Two chains lift the carriage of a palletizing robot together, and each must take its half of the load although no two chains are quite equally long. Each chain is a closed loop, held at the carriage and at the counterweight by a steel comb screwed onto a flat plate. A spacer under each comb sets the height at which it holds the chain, and must allow correction both up and down by 1.5 mm. The comb covers 30 × 40 mm beside the chain's opening. Two M8 screws go down through it, 11 mm from one long edge, and 12 and 30 mm from the short edge away from the chain. Tightened, they press with about 25 kN each. Fitters want to change the spacer with the screws only slackened. There are four in a robot, so 240 a year.

Both screws stay in place, so the shim has to slide in from the side: its two 9 mm slots are open at the long edge nearer the screws. Outside it follows the comb's 30 × 40 seat and ends at the edge of the chain's opening.

The normal shim is 2 mm thick. A thinner or thicker one of the same outline then moves the chain either way by the 1.5 mm asked for.

About 940 mm² remains beside the slots, so two screws of 25 kN press it with 53 MPa. Stainless 304 sheet bears that easily and needs no paint, which would creep under the pressure and slacken the screws. The laser cuts the whole piece from flat sheet, and other thicknesses need no new tool.

CAD program (CadQuery, mm):

```python
"""Anchor shim. It slides in under the comb when its screws are slack."""

import cadquery as cq

CLEAR = {3: 3.4, 4: 4.5, 5: 5.5, 6: 6.6, 8: 9, 10: 11, 12: 13.5, 16: 17.5}


def grid(xs, ys):
    return [(x, y) for x in xs for y in ys]


CHAIN_HOLE = (24, 28)
ANCHOR_X = (-24, 6)
ANCHOR_Y = -54
ANCHOR_SCREWS = grid((-5,), (-42, -24))
SHIM_T = 2  # under each comb; the chains are a matched pair, and shims of 0.5 to 4 set them to share the load


def shifted(spots, by):
    return [(x + by[0], y + by[1]) for x, y in spots]


shim = (
    cq.Workplane("XY")
    .box(ANCHOR_X[1] - ANCHOR_X[0], -CHAIN_HOLE[1] / 2 - ANCHOR_Y, SHIM_T, centered=False)
    .translate((ANCHOR_X[0], ANCHOR_Y, 0))
    .faces(">Z")
    .workplane(origin=(0, 0, 0))
    .pushPoints(shifted(ANCHOR_SCREWS, (ANCHOR_X[1], 0)))
    .slot2D(2 * ANCHOR_X[1] + CLEAR[8], CLEAR[8])
    .cutThruAll()
)

result = shim
```
